- Carries the cloth backrest of a folding seat and is the handle for folding it.
- Datum: midpoint of the hinge axis, z up along the back, which leans 10 degrees rearward in use.
- Hinges: 6 mm rivets across the seat at x = ±241.
- Stops: the ends of two 19 mm seat rails, whose axes pass 25 mm below the hinge axis. They must meet the frame over nearly their whole height.
- Armrests pivot on 4.8 mm rivets at x = ±241, z = 157.
- Its top should be 317 to 437 mm above the hinge, and should not press on the sitter's shoulders.
- Load: 400 N rearward at 250 mm up. The frame itself must also survive the same pull on its top bar.
- Outdoors; the whole seat must stay light.
- 60,000 a year.

One tube bent into an inverted U gives legs, top bar and stops without a joint. It is 6061 aluminium, 19 mm, bent soft, aged to T6 and powder coated.

A pull on the top bar, 364 mm above the hinge, puts 400 x 364 / 2 = 72,800 N mm into each leg. With a 2 mm wall that is 181 MPa at the hinge hole; a 1.5 mm wall would see 222 MPa, too close to the 240 MPa yield. The rivet holes run across the seat, through the sides of the tube that this bending stresses least.

Each leg continues 36 mm below the hinge, about 9 mm past the rail's axis, so nearly the whole height of the rail's end bears on it. At 326 mm up the legs sweep 54 degrees rearward, so the top bar lies 79 mm behind them, off the shoulders. The sweep has a 38 mm radius and the top corners 50 mm, with 29 mm of straight between them for the bender's clamp.

The part in OpenSCAD (millimetres):

```openscad
// Back frame.

$fn = 96;

TUBE = 19;
BEND_R = 38;
BACK_WALL = 2;
RAIL_X = 241;
RIVET_HOLE = 5.1;
TAIL = 36;
LEG = 326;
SWEEP = 54;
SWEEP_LENGTH = 98;
TOP_R = 50;
HINGE_HOLE = 6.4;
ARM_PIVOT = 157;

BACK_HOLES = [[0, HINGE_HOLE], [ARM_PIVOT, RIVET_HOLE]];

eps = 0.01;

// A round bar along z that runs eps into its neighbours
module straight(r, start, end) {
    translate([0, 0, start - eps])
        cylinder(r = r, h = end - start + 2 * eps);
}

// A bend that leaves the origin along +z and curves towards -x
module bend(r, bend_r, angle) {
    translate([-bend_r, 0, 0])
        rotate([90, 0, 0])
            rotate_extrude(angle = angle)
                translate([bend_r, 0])
                    circle(r = r);
}

// The right half of the path, from the open tail to the middle of the top bar
module half_path(r, tail) {
    setback = BEND_R * tan(SWEEP / 2);

    translate([RAIL_X, 0, -tail])
        cylinder(r = r, h = tail + LEG - setback + eps);
    translate([RAIL_X, 0, LEG - setback])
        rotate([0, 0, 90])
            bend(r, BEND_R, SWEEP);

    translate([RAIL_X, 0, LEG])
        rotate([SWEEP, 0, 0]) {
            straight(r, setback, SWEEP_LENGTH - TOP_R);
            translate([0, 0, SWEEP_LENGTH - TOP_R])
                bend(r, TOP_R, 90);
            translate([0, 0, SWEEP_LENGTH])
                rotate([0, -90, 0])
                    straight(r, TOP_R, RAIL_X);
        }
}

// A path that runs up the right side, across, and back down the left
module both_sides(r, tail) {
    half_path(r, tail);
    mirror([1, 0, 0])
        half_path(r, tail);
}

difference() {
    both_sides(TUBE / 2, TAIL);
    both_sides(TUBE / 2 - BACK_WALL, TAIL + 1);

    // Each hole runs right across both side tubes
    for (hole = BACK_HOLES)
        translate([0, 0, hole[0]])
            rotate([0, 90, 0])
                cylinder(d = hole[1], h = 2 * (RAIL_X + TUBE), center = true);
}
```
